A travelling head drags the moving end of a cable carrier, and this part holds that end. Measure from the head's middle, the back of its tower and the carrier's seat. The tower offers two rows of M4 threads, 255 mm apart, 28 and 63 mm below the seat. The carrier is 80 mm wide and its middle line runs 103 mm behind the tower; two M5 screws, 60 mm apart across it, fix it 50 mm to the left on one head and 50 mm to the right on the other. Frame rails pass 8 mm behind the tower, from 37 mm above the seat upward and from 183 mm below it downward. Carrier and cables pull with about 50 N. 24 a year.

An angle of 3 mm steel sheet reaches the carrier in one bend. Its upright leg ends 78 mm below the seat, so it stays in the gap between the frame's rails. The flat leg reaches 148 mm back, 5 mm past the carrier's edge.

At 269 mm wide it spans both thread rows of the tower, and the width makes it stiff: 50 N at 103 mm bends it by about 0.3 mm. Four M4 screws hold it.

The carrier's holes are cut both left and right of the middle, so one piece serves both heads and each uses one pair. The carrier's screws take lock nuts below, because 3 mm of sheet is too thin for a good M5 thread. S235 is laser-cut, bent at a radius of one thickness, tumbled to break the edges and painted.

CAD program (OpenSCAD, mm):

```openscad
// X arm. Reaches from the tower between the frame's rails; the carrier's moving end lies on z = 0, the tower's back on y = -68.

$fn = 96;
eps = 0.01;

CLEAR = [[3, 3.4], [4, 4.5], [5, 5.5], [6, 6.6], [8, 9], [10, 11], [12, 13.5], [16, 17.5]];  // ISO 273, medium
SKIN = 2;  // aluminium covers
SHEET = 3;  // steel brackets; the bend radius is one thickness
SIDES = [-1, 1];

BRIDGE_H = 340;
BRIDGE_Z = 1535;
BRIDGE_MID = BRIDGE_Z + BRIDGE_H / 2;
BRIDGE_TOP = BRIDGE_Z + BRIDGE_H;
CARRIER_BOLT_IN = 20;
BLOCK_H = 70;
RACK_MID = 170;
RACK_YS = [-40, 110];
RACK_Z = BRIDGE_TOP + BLOCK_H;
RACK_Y = (RACK_YS[0] + RACK_YS[1]) / 2;
X_CARRIER_W = 80;
X_CARRIER_RADIUS = 90;
X_CARRIER_SHORT = 30;
HEAD_W = 265;
TOWER_T = 10;
TOWER_BACK = -70;
TOWER_X = (HEAD_W - TOWER_T) / 2;
TOWER_ARM_ZS = [530, 565];
X_ARM_Z = RACK_Z + RACK_MID + SHEET + 2 * X_CARRIER_RADIUS - BRIDGE_MID;

back = TOWER_BACK + SKIN;
front = RACK_Y + X_CARRIER_W / 2 + 5;
bottom = TOWER_ARM_ZS[0] - X_ARM_Z - 15;


function arc(centre, r, from, to, steps = $fn / 4) =
    [for (i = [0:steps]) let (a = from + (to - from) * i / steps) centre + r * [cos(a), sin(a)]];

// Goes down from z = 0 into the face.
module screw_hole(d, through) {
    translate([0, 0, -through - eps])
        cylinder(d = lookup(d, CLEAR), h = through + 2 * eps);
}

// The section of a sheet that is bent at right angles; its outer faces lie on x = left and y = 0.
module bent(left, right, low, t) {
    centre = [left + 2 * t, -2 * t];
    polygon(concat(
        [[right, 0]],
        arc(centre, 2 * t, 90, 180),
        [[left, low], [left + t, low]],
        arc(centre, t, 180, 90),
        [[right, -t]]
    ));
}


difference() {
    rotate([90, 0, 90])
        linear_extrude(HEAD_W + 4, center = true)
            bent(back, front, bottom, SHEET);

    for (s = SIDES, level = TOWER_ARM_ZS)
        translate([s * TOWER_X, back, level - X_ARM_Z])
            rotate([90, 0, 0])
                screw_hole(4, SHEET);

    // Across the run, CARRIER_BOLT_IN from its end.
    for (s = SIDES, v = SIDES)
        translate([s * (X_CARRIER_SHORT + CARRIER_BOLT_IN), RACK_Y + v * (X_CARRIER_W - 20) / 2, 0])
            screw_hole(5, SHEET);
}
```
